This beam carries two wheels of a rover and swings on a pivot at its middle; eight are needed a year. From the pivot, the wheels' axles lie 250 mm to either side and 91 mm down; the tyres are 200 mm across and 58 mm wide. A steering unit, 79 mm across, hangs from each end at 250 mm. Its top has a groove 30.1 mm wide whose floor is 65 mm up, with M4 threads 26 and 10 mm inward and 6 mm outward of its axis. The pivot axle comes screwed to a 4 mm cover that closes the beam's body side. Cables enter through the axle. At each end a 28 x 15 x 24 mm splitter must be reachable from below, a 15 mm hole must lead to the steering unit, and another to an 11 mm sleeve above it. A slit clamp 12 mm long holds the sleeve in its hole, locked by an M4 x 10 screw through the cover. A 2 mm sensor lead leaves the underside near each end by a 6 mm hole. A landing puts 700 N up on one wheel. Keep it light.

The wheels stand under the steering units, so the beam runs level through the pivot, 47 mm high, then climbs at 45° to a nose at each end. The slope clears the tyre by about 32 mm straight ahead, and by about 28 mm when it steers.

It is milled from 6061, 30 mm thick to fit the groove. A channel 25 mm deep, with 5 mm walls, holds the cables. The cover sits in a 4 mm recess on twelve threaded bosses and closes the section against twist. Shallow triangular pockets on the outside leave a 2.5 mm skin between ribs.

Each splitter stands on a hatch, over a 60 x 16 mm opening in the underside. That is the weak section: 700 N × 212 mm = 148 N m gives about 60 MPa there, without counting the cover. 6061-T6 yields at 276 MPa.

The nose is slotted from above to a 4 mm floor, so short M4 screws reach the steering unit, and the sleeve leaves through the same slot.

The part in FreeCAD (millimetres):

```python
"""Rocker. The origin is on the pivot's axis, in the face toward the body; x runs along the beam, y is up and z points away from the body.
In the constants' names Y means along the beam, Z up and X across it."""

import FreeCAD as App
import Part
from FreeCAD import Vector
from math import cos, hypot, radians, sin, sqrt, tan

HALF_BASE = 250
ROOT2 = sqrt(2)
CLEAR = {2.5: 2.9, 3: 3.4, 4: 4.5, 5: 5.5}
PITCH = {2: 0.4, 2.5: 0.45, 3: 0.5, 4: 0.7, 5: 0.8, 6: 1}
SEAM = 0.1
SHEET_T = 2
RIB = 2.5
ROCKER_W, ROCKER_H = 30, 47
ROCKER_LOW_Y, ROCKER_HIGH_Y = 131, 121
WEB_END, WEB_LOW, NOSE_LOW, NOSE_TOP, NOSE_END = 209, 37.5, 65, 85, 269
KNEE_R, RELIEF_R, RELIEF_IN = 10, 4.2, 3
TRUSS_Y, TRUSS_KNEE_Y, TRUSS_DEPTH, TRUSS_R = (23, 65, 106, 143), 176, 2.5, 1.7
ROCKER_COVER_T, COVER_INSET, COVER_END = 4, 2, 204
CHANNEL_INSET, CHANNEL_END, CHANNEL_DEPTH, CHANNEL_R = 5, 201, 25, 3.2
BOSS_R, BOSS_INSET, BOSS_Y, BOSS_SLOPE_Y = 4.5, 6.5, (28, 108), 171
SLOT_W, SLOT_Y, SLOT_FLOOR = 16, (197, 263), 69
NOSE_SCREWS = (-26, -10, 6)
NOSE_HOLE_Y, NOSE_HOLE_THREAD = (229, 252), 6
LEAD_HOLE, SLEEVE_AT, SLEEVE_RISE = 15, (192, 72), 20  # the holes for both leads pass a plug
BUSH_L = 12
BUSH_SCREW, BUSH_SCREW_L = (SLEEVE_AT[0] + BUSH_L / 2 * cos(radians(SLEEVE_RISE)), SLEEVE_AT[1] + BUSH_L / 2 * sin(radians(SLEEVE_RISE))), 10
HOME_LEAD_HOLE, HOME_LEAD_Z = 6, 30  # in the rocker's lower slope
HATCH, HATCH_WINDOW, HATCH_R = (92, 20), (60, 16), 4.2
HATCH_Y, HATCH_X, HATCH_THREAD = sum(BOSS_Y) / 2, 16, 5
HATCH_SCREWS = [(y - HATCH_Y, 4.5) for y in BOSS_Y]
DRIVE_BACK_L = 10.5
CAP_H = 18.5
CAP_GROOVE = 1
CAP_Z = NOSE_LOW + CAP_GROOVE - CAP_H


def on(z, points):
    return [Vector(x, y, z) for x, y in points]


def both_ends(half):
    """A closed outline from its +x half."""
    return half + [(-x, y) for x, y in half[::-1]]


def sink(point, way, d, depth):
    """The cylinder of a hole that goes into the part from point along way."""
    return Part.makeCylinder(d / 2, depth, Vector(*point), Vector(*way))


def drill_depth(d, thread):
    return thread + 2.5 * PITCH[d]


def tapped(point, way, d, thread):
    """A tapped hole, drilled 2.5 pitches deeper than its thread."""
    return [sink(point, way, d, thread), sink(point, way, d - PITCH[d], drill_depth(d, thread))]


def shrink(corners, by, limits=()):
    """The convex outline that lies by inside corners and inside each limit (a, b, c): a x + b y <= c."""
    sides = list(zip(corners, corners[1:] + corners[:1]))
    hand = 1 if sum(p[0] * q[1] - q[0] * p[1] for p, q in sides) > 0 else -1
    lines = [(hand * (q[1] - p[1]), hand * (p[0] - q[0]), hand * (p[0] * q[1] - q[0] * p[1])) for p, q in sides]
    for a, b, c in [*lines, *limits]:
        out = [(a * x + b * y - c) / hypot(a, b) + by for x, y in corners]
        kept = []
        for p, q, u, v in zip(corners, corners[1:] + corners[:1], out, out[1:] + out[:1]):
            if u <= 0:
                kept.append(p)
            if u * v < 0:
                kept.append((p[0] + (q[0] - p[0]) * u / (u - v), p[1] + (q[1] - p[1]) * u / (u - v)))
        corners = kept
    return [p for p, q in zip(corners, corners[1:] + corners[:1]) if hypot(p[0] - q[0], p[1] - q[1]) > 0.01][::hand]


def pockets(cells, radius):
    """Round-cornered pockets between ribs, mirrored about the middle. A cell is its ribs' centre lines and its limits."""
    cores = [shrink(corners, RIB / 2 + radius, [(a, b, c + hypot(a, b) * RIB / 2) for a, b, c in limits]) for corners, limits in cells]
    cores += [[(-x, y) for x, y in core[::-1]] for core in cores if core and min(core)[0] > 0]
    faces = [Part.Face(Part.makePolygon(on(0, core + core[:1]))) for core in cores if len(core) > 2]
    return [face.makeOffset2D(radius) for face in faces if face.Area > 4]


def outline(steps):
    """The face inside a loop of arcs (three points each) and sharp corners (one point each), joined by lines."""
    edges = []
    for step, following in zip(steps, steps[1:] + steps[:1]):
        if len(step) == 3:
            edges.append(Part.Arc(*step).toShape())
        if (following[0] - step[-1]).Length > 1e-6:
            edges.append(Part.LineSegment(step[-1], following[0]).toShape())
    return Part.Face(Part.Wire(edges))


def corner_arc(before, corner, after, radius):
    """Start, middle and end of the arc that rounds a corner."""
    u, v = (before - corner).normalize(), (after - corner).normalize()
    half = u.getAngle(v) / 2
    inward = (u + v).normalize()
    return (corner + u * (radius / tan(half)), corner + inward * (radius / sin(half) - radius), corner + v * (radius / tan(half)))


def rounded(corners, radius, only=None):
    """The outline with all its corners rounded, or only those given for its +x half and their mirror images."""
    points = on(0, corners)
    steps = []
    for before, point, after in zip(points[-1:] + points[:-1], points, points[1:] + points[:1]):
        if only is None or any(hypot(abs(point.x) - x, point.y - y) < 0.01 for x, y in only):
            steps.append(corner_arc(before, point, after, radius))
        else:
            steps.append((point,))
    return outline(steps)


def low_slope(inset):
    """x - y along the rocker's lower 45 degree edge, in its +x half."""
    return ROCKER_LOW_Y + ROCKER_H / 2 - inset * ROOT2


def high_slope(inset):
    return ROCKER_HIGH_Y - ROCKER_H / 2 + inset * ROOT2


def rocker_band(inset, end):
    """Half of the rocker's web, inset from its edges."""
    h, low, top = ROCKER_H / 2 - inset, WEB_LOW + inset, NOSE_TOP - inset
    return [(low_slope(inset) - h, -h), (low_slope(inset) + low, low), (end, low), (end, top), (high_slope(inset) + top, top), (high_slope(inset) + h, h)]


def rocker_outline():
    keel, elbow, heel, _, knee, lap = rocker_band(0, WEB_END)
    corners = both_ends([keel, elbow, heel, (WEB_END, NOSE_LOW), (NOSE_END, NOSE_LOW), (NOSE_END, NOSE_TOP), knee, lap])
    return rounded(corners, KNEE_R, [elbow, knee, lap])


def rocker_truss():
    keel, elbow, heel, crown, knee, lap = rocker_band(RIB / 2, WEB_END - RIB / 2)
    low, high, (a, b, c, d) = keel[1], lap[1], TRUSS_Y
    foot, brace = (d, d - low_slope(RIB / 2)), (TRUSS_KNEE_Y, TRUSS_KNEE_Y - high_slope(RIB / 2))
    shelf, head = (high_slope(RIB / 2) + heel[1], heel[1]), (d + foot[1] - high, high)
    cells = [[(-a, low), (a, low), (0, high)], [(0, high), (a, low), (a, high)]]
    for y0, y1 in ((a, b), (b, c)):
        cells += [[(y0, high), (y0, low), (y1, low)], [(y0, high), (y1, low), (y1, high)]]
    cells += [[(c, high), (c, low), keel, foot, head], [foot, elbow, (d, heel[1])], [shelf, heel, brace], [brace, heel, crown, knee]]
    return pockets([(cell, []) for cell in cells] + [([head, foot, (d, heel[1]), (head[0], heel[1])], [(-1, 1, -high_slope(RIB))])], TRUSS_R)


def rocker_bosses():
    half = [(y, s * (ROCKER_H / 2 - BOSS_INSET)) for y in BOSS_Y for s in (-1, 1)] + [(BOSS_SLOPE_Y, BOSS_SLOPE_Y - slope(BOSS_INSET)) for slope in (low_slope, high_slope)]
    return both_ends(half)


def rocker_rebate():
    return rounded(both_ends(rocker_band(COVER_INSET, COVER_END)), 2 * CHANNEL_R)


def boss_arcs(boss, along, inward):
    """A boss on the channel's wall, with a fillet on either side."""
    rise = CHANNEL_R - (BOSS_INSET - CHANNEL_INSET)
    reach = sqrt((BOSS_R + CHANNEL_R) ** 2 - rise ** 2)
    feet = []
    for s in (-1, 1):
        centre = boss + along * (s * reach) + inward * rise
        to_boss = (boss - centre).normalize()
        feet.append((centre - inward * CHANNEL_R, centre + (to_boss - inward).normalize() * CHANNEL_R, centre + to_boss * CHANNEL_R))
    first, last = feet
    return [first, (first[2], boss + inward * BOSS_R, last[2]), last[::-1]]


def rocker_channel():
    keel, elbow, heel, _, _, lap = rocker_band(CHANNEL_INSET, CHANNEL_END)
    wall, roof = sum(SLEEVE_AT), high_slope(CHANNEL_INSET)
    corners = on(0, both_ends([keel, elbow, heel, (CHANNEL_END, wall - CHANNEL_END), ((wall + roof) / 2, (wall - roof) / 2), lap]))
    steps = []
    for p, q, after in zip(corners, corners[1:] + corners[:1], corners[2:] + corners[:2]):
        length = (q - p).Length
        along = (q - p).normalize()
        inward = Vector(-along.y, along.x, 0)
        bosses = [b for b in on(0, rocker_bosses()) if abs((b - p).dot(inward) - (BOSS_INSET - CHANNEL_INSET)) < 0.01 and 0 < (b - p).dot(along) < length]
        bosses.sort(key=lambda b: (b - p).dot(along))
        for boss in bosses:
            steps += boss_arcs(boss, along, inward)
        steps.append(corner_arc(p, q, after, CHANNEL_R))
    return outline(steps)


def nose_slot(s):
    """On the slot's floor."""
    r, middle = SLOT_W / 2, ROCKER_W / 2
    low, high = sorted(s * y for y in SLOT_Y)
    right = [(high - r, middle - r), (high, middle), (high - r, middle + r)]
    left = [(low + r, middle + r), (low, middle), (low + r, middle - r)]
    return outline([tuple(Vector(x, SLOT_FLOOR, z) for x, z in end) for end in (right, left)])


def nose_screws():
    return [(s * (HALF_BASE + y), SLOT_FLOOR, ROCKER_W / 2) for s in (-1, 1) for y in NOSE_SCREWS]


def nose_holes():
    """Spare M3 holes in the walls of each slot."""
    return [(s * y, NOSE_TOP, (ROCKER_W + k * (ROCKER_W + SLOT_W) / 2) / 2) for s in (-1, 1) for y in NOSE_HOLE_Y for k in (-1, 1)]


def hatch_plane(s):
    """On the floor of a hatch's recess in the rocker's underside, facing down."""
    return App.Placement(Vector(s * HATCH_Y, SHEET_T - ROCKER_H / 2, HATCH_X), App.Rotation(Vector(1, 0, 0), 90))


def hatch_outline(size):
    x, y = size[0] / 2, size[1] / 2
    return rounded([(-x, -y), (x, -y), (x, y), (-x, y)], HATCH_R)


LEAD_Z = CAP_Z + DRIVE_BACK_L / 2
SLEEVE_HOLE = (-5, 20)  # from the channel to the slot


def sleeve_hole(s):
    """Through the channel's slanted end wall, out to the nose's slot."""
    mouth = Vector(s * SLEEVE_AT[0], SLEEVE_AT[1], ROCKER_W / 2)
    way = Vector(s * cos(radians(SLEEVE_RISE)), sin(radians(SLEEVE_RISE)), 0)
    return sink(mouth + way * SLEEVE_HOLE[0], way, LEAD_HOLE, SLEEVE_HOLE[1] - SLEEVE_HOLE[0])


def clamp_screws():
    return both_ends([BUSH_SCREW])


def home_mouth(s):
    """On the rocker's lower slope."""
    return (s * (low_slope(0) + HOME_LEAD_Z), HOME_LEAD_Z, ROCKER_W / 2)


rocker = rocker_outline().extrude(Vector(0, 0, ROCKER_W))
rocker = rocker.cut([Part.makeCylinder(RELIEF_R + SEAM, ROCKER_W, Vector(s * (WEB_END + RELIEF_IN), NOSE_LOW - RELIEF_IN, 0)) for s in (-1, 1)])
rocker = rocker.cut([face.extrude(Vector(0, 0, TRUSS_DEPTH)).translated(Vector(0, 0, ROCKER_W - TRUSS_DEPTH)) for face in rocker_truss()])
rocker = rocker.cut(rocker_rebate().extrude(Vector(0, 0, ROCKER_COVER_T)))
rocker = rocker.cut(rocker_channel().extrude(Vector(0, 0, CHANNEL_DEPTH)))
for p in on(ROCKER_COVER_T, rocker_bosses()):
    rocker = rocker.cut(tapped(p, (0, 0, 1), 4, 9.5))
rocker = rocker.cut([nose_slot(s).extrude(Vector(0, NOSE_TOP - SLOT_FLOOR, 0)) for s in (-1, 1)])
rocker = rocker.cut([sink(p, (0, -1, 0), CLEAR[4], SLOT_FLOOR - NOSE_LOW) for p in nose_screws()])
for p in nose_holes():
    rocker = rocker.cut(tapped(p, (0, -1, 0), 3, NOSE_HOLE_THREAD))
for under in (hatch_plane(-1), hatch_plane(1)):
    recess = hatch_outline(HATCH).extrude(Vector(0, 0, SHEET_T))
    window = hatch_outline(HATCH_WINDOW).extrude(Vector(0, 0, SHEET_T - CHANNEL_INSET))
    rocker = rocker.cut(recess.transformed(under.toMatrix()))
    rocker = rocker.cut(window.transformed(under.toMatrix()))
    for p in on(0, HATCH_SCREWS):
        rocker = rocker.cut(tapped(under.multVec(p), (0, 1, 0), 3, HATCH_THREAD))
for s in (-1, 1):
    rocker = rocker.cut(sink((s * WEB_END, LEAD_Z, ROCKER_W / 2), (-s, 0, 0), LEAD_HOLE, WEB_END - CHANNEL_END + 1))
    rocker = rocker.cut(sleeve_hole(s))
rocker = rocker.cut([sink(p, (0, 0, 1), 4, BUSH_SCREW_L) for p in on(0, clamp_screws())])
rocker = rocker.cut([sink(home_mouth(s), (-s, 1, 0), HOME_LEAD_HOLE, CHANNEL_INSET + 1) for s in (-1, 1)])

result = rocker.removeSplitter()
Part.show(result)
```
